Design the case of a robot joint, 300 a year for dry rooms, which passes up to 35 N m from a gear ring into the robot's link. Measured from its rear face, a 50 mm gear ring seats at 19 mm with six M3 screws on 44 mm, a 3 mm dowel, a 38 x 0.6 mm O-ring and a 38 mm boss 2 mm long; a grease wall and motor spigot follow in the same diameter, and ahead of the ring sit a 25 x 37 x 7 bearing at 37.5 to 44.5 mm and a 35 x 47 x 7 bearing at 47.7 to 54.7 mm, their outer rings pressed toward each other by 500 N. The link's face lies 30 mm from the axis, with M4 screws entering 6 mm at heights 10, 22 and 34 mm, 6 mm to each side; a front bracket and the rear cover each use six M4 screws on 58 mm, at 40, 90 and 140 degrees from that face, and a 3 mm dowel locates the cover.

Gear ring and bearings must share one axis, so I turn the case from 6061-T6 bar and bore the 50 mm seat and both bearings' seats in one chucking. A 3.2 mm rib between the bearings takes their preload. Its front is cut back 0.5 mm inside 43.4 mm, so that it touches only the outer ring. The front seat is wider than the rib's 34.6 mm hole, so it is cut through that hole with a back-boring bar that reaches more than 6.2 mm sideways.

The outline is 65 mm across, which leaves 1.5 mm outside the threads on the 58 mm circle. Between those holes the mill cuts scallops down to a radius of 29.3 mm; they run out before the holes and keep that wall whole. The front narrows to a 52.5 mm collar, 2.75 mm thick round the bearing.

The upper four link holes are blind. The lowest two break into the 50 mm bore, where the spigot and grease wall stand behind them. A notch 6 mm wide in the rear edge lets a blade prise off the motor's plate. The outside is black anodised, with the seats masked.

The part in build123d (millimetres):

```python
"""Housing."""

import math
from build123d import *

METRIC = {2.5: (0.45, 2.05, 2.7, 4.5, 2.5, 2), 3: (0.5, 2.5, 3.4, 5.5, 3, 2.5), 4: (0.7, 3.3, 4.2, 7, 4, 3)}
DRILL_POINT = 140
TAP_LEAD = 3  # pitches drilled past a blind thread
MOUTH = 0.1  # countersink round a tapped hole
LEAD_IN = 0.5
EDGE = 0.3
CLOSE = 0.01  # by which the bearings' seats are bored smaller than the bearings
GAP = 0.5  # between what turns and what stands still
DOWEL_GRIP = 0.01
DOWEL_ROOM = 0.5
CASE_D = 65
FLAT, FLAT_BLEND = 30, 8
FRONT = 270
SCALLOP_ANGLES = [FRONT + side * a for a in (62, 118) for side in (-1, 1)]  # each runs out early and leaves a full wall for tapping the holes beside it
SCALLOP_FLOOR, SCALLOP_R, SCALLOP_BLEND = 29.3, 35, 6
CASE_PCD = 58
CASE_ANGLES = [FRONT + side * a for a in (40, 90, 140) for side in (-1, 1)]
CASE_THREAD = 4
DOWEL_D = 3
CASE_DOWEL_ANGLE, CASE_DOWEL_IN = 70, 4.5
HOUSING_L = 50
COLLAR_D, COLLAR_H = 52.5, 6.5
OUT_SUNK = 1.8  # of the open bearing; the collar's mouth is as wide as its seat
RIB_D, RIB_H, RIB_RELIEF_D = 34.6, 3.2, 43.4  # between the output bearings
CUP_ROOM_D = 38.2
SHOULDER_TAP, CASE_TAP = 8, 10  # depths
MOUNT_THREAD, MOUNT_PITCH, MOUNT_LOW = 4, 12, 10
MOUNT_HOLES = [(side * MOUNT_PITCH / 2, MOUNT_LOW + row * MOUNT_PITCH) for row in range(3) for side in (-1, 1)]
MOUNT_DEPTH = 8  # the upper four are blind; the plate's spigot and the grease wall stand behind the lowest two
NOTCH_W, NOTCH_H = 6, 5
OUT_BEARING, BACK_BEARING = (35, 47, 7), (25, 37, 7)
OUT_SEAT_D, BACK_SEAT_D = OUT_BEARING[1] - CLOSE, BACK_BEARING[1] - CLOSE  # M6 in the housing; the preload holds both outer rings against the rib
HUB_STEP = BACK_BEARING[2] + RIB_H
DISC_T = 1
RING_D = 50
RING_PCD = 44
RING_SCREWS = 6
RING_THREAD = 3
RING_TAP = 6
RING_DOWEL_ANGLE, RING_DOWEL_IN = 90, 4
SEAL_BORE = 38
SEAL_DEPTH = 0.45
SEAL_GROOVE = 0.8
CUP_REACH = 17.5
PLATE_T = 5
COVER_H = 11
IDLER_BEARING = (17, 30, 7)
IDLER_SUNK = 1.3
CAP_T = 0.6
CAP_LAND_H = 0.2
Z_IDLER = CAP_T + CAP_LAND_H
Z_COVER = Z_IDLER + IDLER_BEARING[2] - IDLER_SUNK
Z_PLATE = Z_COVER + COVER_H
Z_HOUSING = Z_PLATE + PLATE_T
Z_OPEN = Z_HOUSING + HOUSING_L + COLLAR_H - OUT_SUNK - OUT_BEARING[2]
Z_HUB = Z_OPEN - HUB_STEP
Z_CUP = Z_HUB - DISC_T
Z_SEAT = Z_CUP - CUP_REACH
UP = (Align.CENTER, Align.CENTER, Align.MIN)


def polar(radius, angles):
    return [(radius * math.cos(math.radians(a)), radius * math.sin(math.radians(a))) for a in angles]


def spaced(count, start=0):
    return [start + k * 360 / count for k in range(count)]


def chamfered(points):
    """Corners (diameter, z) of a turned contour as (radius, z); a third number chamfers that corner."""
    corners, out = [(p[0] / 2, p[1]) for p in points], []
    for k, (r, z) in enumerate(corners):
        if len(points[k]) == 2:
            out.append((r, z))
            continue
        for r1, z1 in (corners[k - 1], corners[(k + 1) % len(corners)]):
            share = points[k][2] / math.hypot(r1 - r, z1 - z)
            out.append((r + (r1 - r) * share, z + (z1 - z) * share))
    return [p for k, p in enumerate(out) if math.dist(p, out[k - 1]) > 1e-6]


def half_section(points):
    with BuildSketch(Plane.XZ) as sketch:
        with BuildLine():
            Polyline(*chamfered(points), close=True)
        make_face()
    return sketch.sketch


def drill_depth(thread, depth):
    return depth + TAP_LEAD * METRIC[thread][0]


def point_length(diameter):
    return diameter / 2 / math.tan(math.radians(DRILL_POINT / 2))


def tapped_hole(thread, depth):
    """A countersunk tapped hole that goes down from z = 0, with its drilled end."""
    core, end = METRIC[thread][1], drill_depth(thread, depth)
    with BuildPart() as hole:
        revolve(half_section([(0, 0), (thread + 2 * MOUTH, 0), (thread, -MOUTH), (thread, -depth), (core, -depth), (core, -end), (0, -end - point_length(core))]), Axis.Z)
    return hole.part


def dowel_hole(diameter, depth):
    """A reamed hole that goes down from z = 0 and grips its dowel."""
    bore, end = diameter - DOWEL_GRIP, depth + DOWEL_ROOM
    with BuildPart() as hole:
        revolve(half_section([(0, 0), (bore + 2 * MOUTH, 0), (bore, -MOUTH), (bore, -end), (0, -end - point_length(bore))]), Axis.Z)
    return hole.part


def on_face(points, z, looks_up=True):
    return [Location((x, y, z), (0 if looks_up else 180, 0, 0)) for x, y in points]


def case_outline(grow=0):
    with BuildSketch() as outline:
        Circle(CASE_D / 2 + grow)
        with Locations(*polar(SCALLOP_FLOOR + SCALLOP_R, SCALLOP_ANGLES)):
            Circle(SCALLOP_R - grow, mode=Mode.SUBTRACT)
        fillet(outline.vertices(), SCALLOP_BLEND + grow)
        with Locations((0, -FLAT - grow)):
            Rectangle(CASE_D, CASE_D, align=(Align.CENTER, Align.MAX), mode=Mode.SUBTRACT)
        fillet(outline.vertices().group_by(Axis.Y)[0], FLAT_BLEND + grow)
    return outline.sketch


CASE_HOLES = polar(CASE_PCD / 2, CASE_ANGLES)
RING_BOLTS = polar(RING_PCD / 2, spaced(RING_SCREWS))
CASE_DOWEL = polar(CASE_PCD / 2, [CASE_DOWEL_ANGLE])
RING_DOWEL = polar(RING_PCD / 2, [RING_DOWEL_ANGLE])
SEAL_D = SEAL_BORE + 2 * SEAL_GROOVE
RING_SEAT, RIB = Z_SEAT - Z_HOUSING, Z_OPEN - RIB_H - Z_HOUSING


def housing_bores():
    """From the rear: one bore for plate, grease wall and gear ring; O-ring, cup, sealed bearing, rib. From the front: the open bearing"""
    back, front = Z_HUB - Z_HOUSING, RIB + RIB_H
    rear = [(RING_D, 0, LEAD_IN), (RING_D, RING_SEAT), (SEAL_D, RING_SEAT), (SEAL_D, RING_SEAT + SEAL_DEPTH), (CUP_ROOM_D, RING_SEAT + SEAL_DEPTH),
            (CUP_ROOM_D, back - 1), (BACK_SEAT_D, back), (BACK_SEAT_D, RIB), (RIB_D, RIB)]
    return rear, [(OUT_SEAT_D, HOUSING_L + COLLAR_H, EDGE), (OUT_SEAT_D, front), (RIB_RELIEF_D, front), (RIB_RELIEF_D, front - GAP), (RIB_D, front - GAP)]


with BuildPart() as housing:
    extrude(case_outline(), HOUSING_L)
    with Locations((0, 0, HOUSING_L)):
        Cylinder(COLLAR_D / 2, COLLAR_H, align=UP)
    blank = [(COLLAR_D + 2, HOUSING_L + COLLAR_H), (COLLAR_D + 2, HOUSING_L + COLLAR_H + 1), (0, HOUSING_L + COLLAR_H + 1), (0, -1), (CASE_D, -1), (CASE_D, 0)]
    rear, front = housing_bores()
    revolve(half_section(rear + front[::-1] + blank), Axis.Z, mode=Mode.SUBTRACT)
    with Locations(*on_face(RING_BOLTS, RING_SEAT, False)):
        add(tapped_hole(RING_THREAD, RING_TAP), mode=Mode.SUBTRACT)
    for spot, z, depth in ((RING_DOWEL, RING_SEAT, RING_DOWEL_IN), (CASE_DOWEL, 0, CASE_DOWEL_IN)):
        with Locations(*on_face(spot, z, False)):
            add(dowel_hole(DOWEL_D, depth), mode=Mode.SUBTRACT)
    with Locations(*on_face(CASE_HOLES, HOUSING_L)):
        add(tapped_hole(CASE_THREAD, SHOULDER_TAP), mode=Mode.SUBTRACT)
    with Locations(*on_face(CASE_HOLES, 0, False)):
        add(tapped_hole(CASE_THREAD, CASE_TAP), mode=Mode.SUBTRACT)
    with Locations(*[Location((x, -FLAT, z), (90, 0, 0)) for x, z in MOUNT_HOLES]):
        add(tapped_hole(MOUNT_THREAD, MOUNT_DEPTH), mode=Mode.SUBTRACT)
    with Locations((0, -FLAT, 0)):  # notch, which also lets a blade prise off the plate
        Box(NOTCH_W, 2 * MOUNT_DEPTH, NOTCH_H, align=UP, mode=Mode.SUBTRACT)

result = housing.part
```
